If a motor's control fails, this part alone keeps a patient's knee from being bent backward. It sits crosswise in the solid end of a 19 mm steel tube, in an 8 mm hole, and moves in a curved slot, 8.6 mm wide, in a neighbouring steel plate. Measured from the tube's axis, the plate lies from 11.5 to 15.5 mm, with wiring close behind it. Between tube and plate a loose plastic shield, 1.5 mm thick, must turn with the tube; its hole is 12.2 mm. The stop load is 2,700 N, sideways, where the slot's end meets the part. 400 a year.

The load acts in the middle of the engaged length, 3.85 mm outside the tube. It pushes across the tube, whose round flank backs the shank only from 0.88 mm further in, so the lever is 4.73 mm. A 7.94 mm shank then bends with 2,700 × 4.73 / 49 = 260 MPa at the hole's edge. S355 gives a margin of 1.4; S235 would yield.

The peg is turned from bar as one piece. Its shank passes right through the tube, 19 mm, so the load is spread over the whole hole, and it is welded there. A collar, 12 mm across and 1.6 mm thick, stands on the tube and carries the shield with 0.2 mm of play. It ends 0.4 mm short of the plate, so the two don't rub.

The outer end stops at 15.2 mm, 0.3 mm inside the plate's far face. It uses nearly all of the plate's thickness and can't catch the wiring. In the slot the peg has 0.3 mm on each side, so it touches only at the ends. Both tips have 0.4 mm chamfers.

The model, in FreeCAD:

```python
"""Stop peg."""

import FreeCAD as App
import Part
from FreeCAD import Vector

TUBE_D = 19
PIN_SHANK = 8
PIN_FIT = PIN_SHANK - 0.06
PEG_COLLAR = 12
PEG_COLLAR_T = 1.6
PEG_END = 15.2


def turned(profile):
    """A solid of revolution about z from its corners (radius, z)."""
    points = [Vector(r, 0, z) for r, z in profile]
    face = Part.Face(Part.makePolygon(points + points[:1]))
    return face.revolve(Vector(0, 0, 0), Vector(0, 0, 1), 360)


shank, collar = PIN_FIT / 2, TUBE_D / 2

result = turned([(0, -collar), (shank - 0.4, -collar), (shank, 0.4 - collar), (shank, collar), (PEG_COLLAR / 2, collar), (PEG_COLLAR / 2, collar + PEG_COLLAR_T),
               (shank, collar + PEG_COLLAR_T), (shank, PEG_END - 0.4), (shank - 0.4, PEG_END), (0, PEG_END)])
Part.show(result)
```
